Two identical blocks face each other and weld the mouth of a plastic bag as it passes between them. Thin PTFE bands, 15 mm wide, slide over their faces at up to 12 m/min. The seam must be at least 10 mm wide.

Measure from the middle of the working face.
- Two M4 pins hold the block from its back, 29 mm to each side.
- A 10 x 100 mm, 300 W cartridge heater lies lengthwise, 9.5 mm above the face. Its leads leave sideways at 47 mm toward the infeed, to the rear in both blocks, though one is mounted upside down.
- An M6 thermocouple with 4.5 mm of thread screws into the back, also at 47 mm.
- One block, being sprung, needs an M4 earth screw in its rear side.

There is room for 62 mm toward the outlet, 69 mm toward the infeed, and 25 mm of height. It works at up to 250 °C, pressed with 10 N. 1600 a year.

Brass spreads the heater's warmth along the seam, stands 250 °C and mills easily, so I cut the block from C360 bar. It is 120 mm long, which gives the film 0.6 s at 12 m/min.

The working face is a land 12 mm wide and 1.5 mm high on a 20 mm body, so the seam has a clear edge and the 15 mm band covers it. Both ends of the land are chamfered 1 mm to lead the band in.

The heater's bore is reamed to 10 mm for good contact and leaves 4.5 mm of brass to the working face. An M4 screw from the back holds the cartridge. A 6 mm slot at the infeed end lets out its leads. It runs right across, so the same block works either way up.

The total height is 24 mm. The thermocouple's hole, 7.6 mm deep, stops 1.9 mm above the heater's bore. The earth thread is in every block, which keeps it one part.

CAD program (OpenSCAD, mm):

```openscad
// Heating block.

$fn = 96;

SIDES = [-1, 1];  // left, right
HEAT_L = 120;
BLOCK_W = 20;
BLOCK_H = 24;
LAND_W = 12;
BLOCK_PIN_X = 29;
HEATER_D = 10;
HEATER_Z = 9.5;
PROBE_X = 47;
LEAD_SLOT = 6;
LAND_H = 1.5;
BLOCK_EARTH = [-15, 19.5];  // x, z
LEAD_IN = 1;
eps = 0.01;

// A blind hole from the top face.
module drill_top(x, d, depth) {
    translate([x, 0, BLOCK_H - depth])
        cylinder(d = d, h = depth + eps);
}

// The land faces down; both ends lead the band in.
module sealing_block(length) {
    half = BLOCK_W / 2;
    land = LAND_W / 2;
    end = length / 2;
    difference() {
        intersection() {
            // cross-section, in y and z
            rotate([90, 0, 90])
                linear_extrude(length + 2, center = true)
                    polygon([
                        [-land, 0], [land, 0], [land, LAND_H], [half, LAND_H],
                        [half, BLOCK_H], [-half, BLOCK_H], [-half, LAND_H], [-land, LAND_H]
                    ]);
            // front view, in x and z, with the chamfered ends of the land
            rotate([90, 0, 0])
                linear_extrude(BLOCK_W + 2, center = true)
                    polygon([
                        [-end + LEAD_IN, 0], [end - LEAD_IN, 0], [end, LEAD_IN],
                        [end, BLOCK_H + 1], [-end, BLOCK_H + 1], [-end, LEAD_IN]
                    ]);
        }
        for (s = SIDES)
            drill_top(s * BLOCK_PIN_X, 4, 7);
    }
}

difference() {
    sealing_block(HEAT_L);

    // 10 mm cartridge
    translate([0, 0, HEATER_Z])
        rotate([0, 90, 0])
            cylinder(d = HEATER_D, h = HEAT_L + 2, center = true);

    // for its leads
    hull()
        for (x = [PROBE_X - 1, HEAT_L / 2])
            translate([x, 0, HEATER_Z])
                rotate([90, 0, 0])
                    cylinder(d = LEAD_SLOT, h = BLOCK_W + 2, center = true);

    drill_top(0, 4, BLOCK_H - HEATER_Z);
    drill_top(PROBE_X, 6, 7.6);  // M6 thermocouple

    // earth screw, from the rear
    translate([BLOCK_EARTH[0], BLOCK_W / 2 + eps, BLOCK_EARTH[1]])
        rotate([90, 0, 0])
            cylinder(d = 4, h = 8 + eps);
}
```
